- Job: hold a small motor down in its pod, close the arm over its leads, and show a lamp's light in the body wall of a toy quadcopter.
- Datum: motor axis; x along the arm, z = 0 at the pod's top.
- Motor can 7.0 mm across, top at z 3.1; its 2.6 mm neck ends at z 3.7. Propeller hub, 4.9 mm across, starts at z 4.8.
- Pod's screw holes, 1.0 mm, 3.5 mm deep: radius 6.2 at 130°, 5.9 at 220°, 5.5 at 0°.
- Arm below: 3.5 mm wide, level to x 15.5, then rising on a 20.4 mm radius. Two 0.8 mm leads lie one above the other along its middle, the lower one sunk 0.4 mm into a groove; they stand 1.3 mm above the arm.
- Body wall 0.9 mm thick, near face 30.2 mm from the axis, its normal at +10°. Opening: 1.0 to 8.6 mm from the normal toward −y, z 8.7 to 18.1. Under it a notch for the arm's back, 3.5 mm wide, runs down to the arm. The wall parts at z 12.7; its upper half goes on after the cover, which drops in from above.
- Motor torque 1.5 mN m; 1.8 N upward in a hard knock. The can needs cooling air.
- A mirrored version exists; workers must tell them apart.
- 300,000 a year.

One moulding can do all three jobs. White ABS lets the lamp glow through and takes the screws' clamping.

The cap has 0.9 mm walls. Five ribs stand on a 6.92 mm circle, so they grip the 7.0 mm can, and the gaps between them let air past. They need to hold only 1.5 mN m / 3.5 mm = 0.43 N at the can's skin. The roof clears the can by 0.3 mm, so a long can does not lift the cap; in a knock the can meets the roof. The crown ends 0.6 mm under the hub.

Three collared counterbores seat the heads at z 3.1, where a 6 mm screw gets 2.9 mm of thread in the pod. Two 1.7 mm vents curve over the cap's edge and lead the propeller's wash down the can.

The arm's back is 3.3 mm wide and hollowed 1.4 mm wide for the leads. It ends in a plate of 7.2 x 9.2 mm that stands on the sill of the wall's opening, with 0.2 mm of play at its sides and top. One raised pip marks the hand.

The model, in FreeCAD:

```python
"""Arm cover A. Heights here count from the pod's foot, 18.1 mm under the brief's z = 0."""

import math
import FreeCAD as App
import Part
from FreeCAD import Vector

WALL = 0.9
PLAY = 0.1
LOBE = 30.2
CLEAR = 1.35
COUNTERBORE = 2.3
BOSS = 3.0
ARM_BEARING, ARM_WIDTH, WIRE_WAY = 50, 3.3, 1.4
ARM_BEND, ARM_TOP, ARM_RADIUS = 15.5, 20.5, 18.0
POD_R = 4.7
POD_CORNER = 2.2
POD_TOP = 18.1
POD_SIDE = -7.0
POD_LEDGE = 0.6
CAP_TOP, CAP_END, CAP_EDGE, CAP_HOLE, CAP_SEAT = 22.0, 10.6, 0.6, 3.6, 21.2
CAP_CROWN, CAP_CROWN_R, CAP_ROUND = 0.3, (4.3, 3.2), 2.4
CAP_RIB, CAP_GRIP, CAP_RIBS = 1.0, 0.08, (0, 65, 130, 220, 290)
CAP_COLLAR, CAP_COLLAR_HEIGHT = 3.3, 0.3
CAP_SCREWS = [(6.2, 130), (5.9, 220), (5.5, 0)]  # radius and bearing
CAP_VENT, CAP_VENT_END, CAP_VENT_LOW, CAP_VENTS = 1.7, -3.4, 19.1, (4.3, 7.8)
PIP, PIP_HEIGHT, PIP_PITCH = 1.0, 0.25, 1.8  # one pip on this cover, two on its mirrored version
CAP_PIP = (9.6, 2.0)
PLATE_FROM, PLATE_TO, PLATE_LOW, PLATE_TOP = 1.2, 8.4, 26.8, 36.0  # two ends along the body's wall, then two heights
CAN_D = 7.0
CAN_LENGTH = 20.0
CAN_LOW = 1.2
CAN_TOP = CAN_LOW + CAN_LENGTH
CAP_ROOF = CAN_TOP + 0.3  # clears the longest can
FLAT = -30  # after a turn by -ARM_BEARING, x runs along the body's wall and y square to it
UP = Vector(0, 0, 1)


def polar(radius, bearing):
    return radius * math.cos(math.radians(bearing)), radius * math.sin(math.radians(bearing))


def narrowing(start, end, taper):
    return abs(end - start) * math.tan(math.radians(taper))


def belt(circles, z):
    """The outline of a taut belt round circles (x, y, radius), which are listed anticlockwise."""
    following = circles[1:] + circles[:1]
    outs = []
    for (x0, y0, r0), (x1, y1, r1) in zip(circles, following):
        outs.append(math.degrees(math.atan2(y1 - y0, x1 - x0) - math.acos((r0 - r1) / math.hypot(x1 - x0, y1 - y0))))

    def rim(circle, bearing):
        x, y, r = circle
        return Vector(x, y, z) + Vector(*polar(r, bearing))

    edges = []
    for i, circle in enumerate(circles):
        first, last = outs[i - 1], outs[i]
        middle = first + ((last - first) % 360) / 2
        edges.append(Part.Arc(rim(circle, first), rim(circle, middle), rim(circle, last)).toShape())
        edges.append(Part.makeLine(rim(circle, last), rim(following[i], last)))
    return Part.Wire(edges)


def prism(circles, start, end, taper):
    """A belt round circles at height start, drawn to height end; it narrows by taper."""
    less = narrowing(start, end, taper)
    far = [(x, y, r - less) for x, y, r in circles]
    return Part.makeLoft([belt(circles, start), belt(far, end)], True, True)


def stud(diameter, at, start, end, taper):
    """A round prism that narrows by taper on its way up."""
    radius = diameter / 2
    return Part.makeCone(radius, radius - narrowing(start, end, taper), end - start, Vector(at[0], at[1], start))


def rectangle(x0, x1, y0, y1, z):
    return Part.makePolygon([Vector(x0, y0, z), Vector(x1, y0, z), Vector(x1, y1, z), Vector(x0, y1, z), Vector(x0, y0, z)])


def slab(edges, width):
    """A side profile (in the XZ plane, its edges in order), given its width."""
    face = Part.Face(Part.Wire(edges))
    face.translate(Vector(0, -width / 2, 0))
    return face.extrude(Vector(0, width, 0))


def arm_line(depth, start, end):
    """A line that runs depth under the arm's back: its edges and its two ends."""
    radius, centre = ARM_RADIUS + depth, ARM_TOP + ARM_RADIUS

    def at(x):
        return Vector(x, 0, centre - math.sqrt(radius ** 2 - (x - ARM_BEND) ** 2))

    first, bend, last = Vector(start, 0, ARM_TOP - depth), at(ARM_BEND), at(end)
    edges = [Part.makeLine(first, bend), Part.Arc(bend, at((ARM_BEND + end) / 2), last).toShape()]
    return edges, first, last


ARM_COVER = ARM_TOP - POD_TOP
ARM_END = (LOBE + WALL) / math.cos(math.radians(60 - ARM_BEARING))  # the inner face of the body's wall


def cap_outline(grow=0):
    corners = [
        (*polar(*CAP_SCREWS[0]), 2.2),
        (*polar(*CAP_SCREWS[1]), 2.5),
        (CAP_END, POD_SIDE + POD_LEDGE + POD_CORNER, POD_CORNER),
        (CAP_END, POD_R - POD_CORNER, POD_CORNER),
    ]
    return [(x, y, r + grow) for x, y, r in corners]


def cap_body(inset=0):
    """Crowned round the hub, and well rounded along the side with the vents. With inset, its hollow."""
    top = CAP_TOP - inset
    body = prism(cap_outline(-inset), POD_TOP, top, 1)
    if not inset:
        body = body.makeFillet(CAP_EDGE, [e for e in body.Edges if e.CenterOfMass.z > top - 1e-3])

    side, height = POD_SIDE + POD_LEDGE - PLAY + inset, top + PLAY / 2
    section = Part.makeBox(40, 20 - side, height, Vector(-20, side, 0))
    corner = Vector(0, side, height)
    section = section.makeFillet(CAP_ROUND - inset, [e for e in section.Edges if (e.CenterOfMass - corner).Length < 1e-3])
    body = body.common(section)

    if inset:
        crown = Part.makeCylinder(CAN_D / 2 + PLAY, CAP_ROOF - top, Vector(0, 0, top))
    else:
        crown = Part.makeCone(*CAP_CROWN_R, CAP_CROWN, Vector(0, 0, top))
    return body.fuse(crown).removeSplitter()


def cap_ribs():
    """Three bosses, and five ribs with a lead-in that grip the can and leave the air a way past it."""
    grip = (CAN_D - CAP_GRIP) / 2
    height = CAP_TOP - POD_TOP
    solids = []
    for bearing in CAP_RIBS:
        length = CAP_SCREWS[2][0] if bearing == 0 else 7
        rib = Part.makeBox(length, CAP_RIB, height, Vector(0, -CAP_RIB / 2, POD_TOP))
        solids.append(rib.rotated(Vector(0, 0, 0), UP, bearing))
    for screw in CAP_SCREWS:
        solids.append(Part.makeCylinder(BOSS / 2 + 2 * PLAY, height, Vector(*polar(*screw), POD_TOP)))
    ribs = solids[0].fuse(solids[1:]).removeSplitter()
    ribs = ribs.cut(Part.makeCylinder(grip, height, Vector(0, 0, POD_TOP)))
    return ribs.cut(Part.makeCone(grip + 0.3, grip, 0.6, Vector(0, 0, POD_TOP)))


def cap_vents():
    """They run over the cap's rounded edge, and lead the propeller's wash down the can."""
    r = CAP_VENT / 2
    return [prism([(x, CAP_VENT_END - r, r), (x, POD_SIDE - 1, r)], CAP_TOP + PLAY, CAP_VENT_LOW, 2) for x in CAP_VENTS]


def pip(at):
    """A hand's mark, on the surface at this point."""
    return stud(PIP, (at.x, at.y), at.z - PIP_HEIGHT, at.z + PIP_HEIGHT, 3)


def wall_plate(low, top):
    less = narrowing(low, top, 0.5)
    y0, y1 = LOBE - PLAY, LOBE + WALL
    plate = Part.makeLoft([
        rectangle(PLATE_FROM, PLATE_TO, y0, y1, low),
        rectangle(PLATE_FROM + less, PLATE_TO - less, y0 + less, y1 - less, top),
    ], True, True)
    return plate.rotated(Vector(0, 0, 0), UP, FLAT - ARM_BEARING)


def arm_channel():
    edges, first, last = arm_line(WALL, CAP_END, ARM_END + 1)
    low = POD_TOP - 1
    corners = [last, Vector(last.x, 0, low), Vector(first.x, 0, low), first]
    foot = [Part.makeLine(a, b) for a, b in zip(corners, corners[1:])]
    return slab(edges + foot, WIRE_WAY)


pips = 1

start = CAP_END + POD_CORNER - WALL
lower, lower_start, lower_end = arm_line(ARM_COVER, start, ARM_END + 1)
upper, upper_start, upper_end = arm_line(0, start, ARM_END + 1)
far_end = Part.makeLine(lower_end, upper_end)
near_end = Part.makeLine(upper_start, lower_start)
back = slab(lower + [far_end] + upper[::-1] + [near_end], ARM_WIDTH)
crown = []
for e in back.Edges:
    if abs(e.CenterOfMass.y) > ARM_WIDTH / 4:
        if isinstance(e.Curve, Part.Circle):
            if abs(e.Curve.Radius - ARM_RADIUS) < 1e-3:
                crown.append(e)
        elif abs(e.CenterOfMass.z - ARM_TOP) < 1e-3:
            crown.append(e)
back = back.makeFillet(1.1, crown)
beyond = Part.makeBox(40, 50 - (LOBE + WALL - 0.2), 50, Vector(-20, LOBE + WALL - 0.2, 0))
back = back.cut(beyond.rotated(Vector(0, 0, 0), UP, FLAT - ARM_BEARING))

collars = [stud(CAP_COLLAR, polar(*screw), CAP_SEAT, CAP_TOP + CAP_COLLAR_HEIGHT, 2) for screw in CAP_SCREWS]
part = cap_body().fuse(collars).removeSplitter()
part = part.fuse(back).removeSplitter()
part = part.fuse(wall_plate(PLATE_LOW, PLATE_TOP)).removeSplitter()
part = part.cut(cap_body(WALL).cut(cap_ribs()))
part = part.cut(arm_channel())
part = part.cut(cap_vents())

low, top = POD_TOP - 1, CAP_TOP + CAP_CROWN
holes = [Part.makeCylinder(CAP_HOLE / 2, top - low, Vector(0, 0, low))]
for screw in CAP_SCREWS:
    x, y = polar(*screw)
    holes.append(Part.makeCylinder(CLEAR / 2, top - low, Vector(x, y, low)))
    holes.append(Part.makeCylinder(COUNTERBORE / 2, top - CAP_SEAT, Vector(x, y, CAP_SEAT)))
part = part.cut(holes)
part = part.fuse([pip(Vector(CAP_PIP[0], CAP_PIP[1] - k * PIP_PITCH, CAP_TOP)) for k in range(pips)])

result = part.removeSplitter()
Part.show(result)
```
